The job is to hold a battery down in a robot that drives over rough ground, and to stop it from sliding lengthwise.

The pack is 300 mm long, 100 wide and 145 high, and weighs 6.5 kg. Place the origin at the middle of its underside. The pack's plugs stand 8 mm high on its top, 29 to 45 mm to one side of the middle, and must stay free. Two M5 studs stand at each end, 167 mm from the middle and 24 mm apart, rising through the tray's floor. Soft pads, 40 mm square and 5 mm thick, lie on the pack 124 mm to each side; they should be squeezed by 1.4 mm. The part has to pass between frame rails 361 mm apart when the pack is changed.

Allow for jolts of 3.7 g upward, which is 236 N. The space is closed but can be damp. We build 50 robots a year, with one each.

A folded bridge meets this with one piece: a flat top, two legs and two feet on the studs. Galvanised sheet resists the damp without a further coating.

The legs stand 1 mm clear of the pack's ends and stop it from sliding. The top's underside is 145 + 5 - 1.4 = 148.6 mm above the tray's floor. Overall length is 354 mm, which passes between the rails.

The strap is 44 mm wide, which clears the plugs by 7 mm, and 2 mm thick. Half of 236 N acts on each pad, 28 mm inside the leg, so the top bends with 3.3 N m: 113 MPa on a modulus of 29 mm³.

The stud holes are 6.6 mm for M5, so that four studs enter without forcing a folded part. But an M5 nut bears on a face of only about 6.9 mm, which leaves it 0.15 mm of seat all round, and less on one side if the stud is off centre. So a washer of 5.3 x 10 x 1 mm goes under each of the four nuts. It seats on 1.7 mm all round, and still on 0.75 mm at the narrowest when the stud touches the hole's side.

The model, in build123d:

```python
"""Battery strap. The origin is the middle of the top's underside, 148.6 mm above the pack's underside; the legs point to -Z."""

import math
from build123d import *

BATTERY = (100, 300, 145)
BATTERY_PLAY = 1
TRAY_L = 354
STRAP_W = 44
STRAP_T = 2
PAD = (40, 40, 5)
PAD_SQUEEZE = 1.4
STRAP_H = BATTERY[2] + PAD[2] - PAD_SQUEEZE
TRAY_STUDS = [(x, y) for x in (-12, 12) for y in (-167, 167)]
CLEAR = {3: 3.4, 4: 4.5, 5: 5.5, 6: 6.6, 8: 9}
EDGE_BREAK = 0.3  # only for edges that bare picks; none are picked on this strap


def k_factor(radius, thickness):
    return 0.38 if radius <= thickness else 0.43


def allowance(angle, radius, thickness):
    return math.radians(abs(angle)) * (radius + k_factor(radius, thickness) * thickness)


def folded(flat, thickness, bends):
    """A flat solid after its bends (x, y, heading of the flange, angle, inner radius), the outermost first."""
    flat = flat.solid()
    for x, y, heading, angle, radius in bends:
        way, zone = Vector(1, 0, 0).rotate(Axis.Z, heading), allowance(angle, radius, thickness)
        start = Vector(x, y) - way * zone / 2
        hinge = Axis(start + Vector(0, 0, thickness + radius if angle > 0 else -radius), way.cross(Vector(0, 0, math.copysign(1, angle))))
        root = flat.split(Plane(start, z_dir=way), Keep.BOTTOM)
        flange = flat.split(Plane(start + way * zone, z_dir=way), Keep.TOP)
        roots = [s for s in ShapeList(root if isinstance(root, list) else [root]).solids()]
        flanges = [s.translate(-way * zone) for s in ShapeList(flange if isinstance(flange, list) else [flange]).solids()]
        ends = [[f for s in side for f in s.faces() if all(abs((Vector(v) - start).dot(way)) < 1e-4 for v in f.vertices())] for side in (roots, flanges)]
        knees = []
        for face in ends[0]:
            mate = min(ends[1], key=lambda f: (f.center() - face.center()).length)
            if (mate.center() - face.center()).length < 1e-4 and abs(mate.area - face.area) < 1e-4:
                knees.append(Solid.revolve(face, abs(angle), hinge))
            else:
                knees.append(Solid.make_loft([face.outer_wire(), mate.rotate(hinge, abs(angle)).outer_wire()], ruled=True))
        flat = roots[0].fuse(*roots[1:], *knees, *[s.rotate(hinge, abs(angle)) for s in flanges], glue=True).solid()
    return flat


STRAP_BEND = allowance(90, STRAP_T, STRAP_T)
STRAP_FLAT, STRAP_LEG = BATTERY[1] / 2 + BATTERY_PLAY - STRAP_T, STRAP_H - 3 * STRAP_T
STRAP_BENDS = [(0, s * y, s * 90, angle, STRAP_T) for y, angle in ((STRAP_FLAT + STRAP_LEG + 1.5 * STRAP_BEND, 90), (STRAP_FLAT + STRAP_BEND / 2, -90)) for s in (1, -1)]


def battery_strap_flat():
    foot = STRAP_LEG + 2 * STRAP_BEND - 3 * STRAP_T  # plus y
    with BuildSketch() as flat:
        RectangleRounded(STRAP_W, 2 * foot + TRAY_L, 5)
        with Locations(*[(x, y + math.copysign(foot, y)) for x, y in TRAY_STUDS]):
            Circle(CLEAR[6] / 2, mode=Mode.SUBTRACT)  # wide for M5, so a washer goes under each nut
    return flat.sketch


flat = battery_strap_flat()
thickness = STRAP_T
bends = STRAP_BENDS
bare = None

with BuildPart() as blank:
    extrude(flat, amount=thickness, dir=(0, 0, 1))
    if bare:
        chamfer([edge for face in blank.faces().filter_by(Plane.XY) for wire in bare(face) for edge in wire.edges()], EDGE_BREAK)

result = Part([folded(blank.part, thickness, bends)]) if bends else blank.part
```
